Each finger of an underwater gripper hangs on two parallel links. This is the driven one: it turns the piston rod's stroke into the finger's swing.

- Datum: the pivot on the gripper's body, an 8 mm pin held between two plates 60 mm apart.
- The finger's pin, 8 mm and 50 mm long, is fixed in this link 54 mm from the pivot. The finger turns on it; it is 40 mm high there, with an 11 mm radius.
- From that pin the finger also runs outward and back to the second link, whose pin lies 31 mm further out and 22 mm further back. The finger's radius is 11 mm there too.
- The drive is a spool on the rod: a groove 12.1 mm wide between round rims, 35 mm across, with a floor 11.4 mm across. The rod's axis runs 33 mm inward of the pivot. The link enters it 21 mm from its pivot, 104° round from the finger's pin.
- Swing: 58°, from 15° inward of the rod's direction with the jaws shut to 43° outward with them open.
- Force from the groove: 3.7 kN when gripping, 6.4 kN if the jaws open against an obstruction.
- Seawater; 40 a year.

The link is a bell crank, and its short arm is the critical spot. It ends in a round lug, 12 mm across and 34 mm wide, which rolls and slides in the groove. Hollows on both sides clear the rims and leave a neck of 6.6 mm. The worst section lies just behind its thinnest point, 8 mm from the lug's centre, where it is 6.8 mm thick: 3,740 × 8 / (34 × 6.8² / 6) = 114 MPa when gripping, and 195 when the jaws are blocked. I choose 7075 in temper T7351, milled from a block and anodised. The finger's pin is pressed into holes 0.03 mm smaller, which keeps the cheeks in tension at about 190 MPa. In seawater the stronger T6 can crack under that; T7351 resists it, and still yields above 350 MPa.

At the pivot the link is 59.6 mm high, so the plates guide it with 0.2 mm on each side. The long arm is 50 mm high.

The far end is a fork with a gap of 40.4 mm for the finger, and the finger's pin is gripped in both its cheeks. On the outer side the gap runs further back, to 21 mm from the pivot, because the finger's rear arm swings through there. A 6 mm web stays on the inner side and ties the cheeks together.

The model, in CadQuery:

```python
"""Inner link. A bell crank: its lug rides in the spool."""

from math import acos, atan2, cos, hypot, sin
import cadquery as cq

SLIP = 0.05
UNDER = 0.03  # a hole that grips a dowel is reamed this much under it
SLOT_Z = 30
LINK = 54
LINK_R = 10
LINK_Z = 25
JAW_PIN = 8
LUG, LUG_ANGLE, LUG_R, LUG_Z = 21, 166, 6, 17
LUG_HOLLOW = (14, 7.5, 4.2)  # centre and radius of the hollows beside the lug's neck, which clear the spool's rims
FINGER_Z = 20


def belt(*circles):
    """A closed wire drawn anticlockwise round circles (u, v, r): r < 0 is a hollow."""
    runs = []
    for (u0, v0, r0), (u1, v1, r1) in zip(circles, circles[1:] + circles[:1]):
        normal = atan2(v1 - v0, u1 - u0) - acos((r0 - r1) / hypot(u1 - u0, v1 - v0))
        nu, nv = cos(normal), sin(normal)
        runs.append(((u0 + nu * r0, v0 + nv * r0), (u1 + nu * r1, v1 + nv * r1)))
    path = cq.Workplane("XY").moveTo(*runs[0][0])
    for (_, b), (c, _) in zip(runs, runs[1:] + runs[:1]):
        path = path.lineTo(*b).tangentArcPoint(c, relative=False)
    return path.close()


def slot(y0, y1, x0, x1, half_z, r):
    """A block with its corners rounded in (y, z)."""
    return (
        cq.Workplane("YZ", origin=(x0, 0, 0))
        .center((y0 + y1) / 2, 0)
        .rect(y1 - y0, 2 * half_z)
        .extrude(x1 - x0)
        .edges("|X")
        .fillet(r)
    )


KNUCKLE_Z, EYE_D = SLOT_Z - 0.2, JAW_PIN + SLIP

out, aside, r = LUG_HOLLOW
fork = FINGER_Z + 0.2

link_blank = (
    cq.Workplane("XY")
    .center(0, -LINK / 2)
    .slot2D(LINK + 2 * LINK_R, 2 * LINK_R, 90)
    .extrude(LINK_Z, both=True)
    .union(cq.Workplane("XY").circle(LINK_R).extrude(KNUCKLE_Z, both=True))
)
lug = (
    belt((0, 0, LINK_R), (out, -aside, -r), (LUG, 0, LUG_R), (out, aside, -r))
    .extrude(LUG_Z, both=True)
    .rotate((0, 0, 0), (0, 0, 1), LUG_ANGLE)
)

result = (
    link_blank.union(lug)
    .edges("|Z")
    .filter(lambda e: abs(e.Length() - 2 * LUG_Z) < 0.01)
    .sort(lambda e: e.Center().y)[0]
    .fillet(r)
    .cut(slot(-LINK - 20, 16 - LINK, -LINK_R, LINK_R, fork, 4.2))
    .cut(slot(-LINK - 20, 33 - LINK, -4, LINK_R, fork, 4.2))
    .copyWorkplane(cq.Workplane("XY", origin=(0, 0, KNUCKLE_Z)))
    .pushPoints([(0, 0)])
    .hole(EYE_D)
    .pushPoints([(0, -LINK)])
    .hole(JAW_PIN - UNDER)
)
```
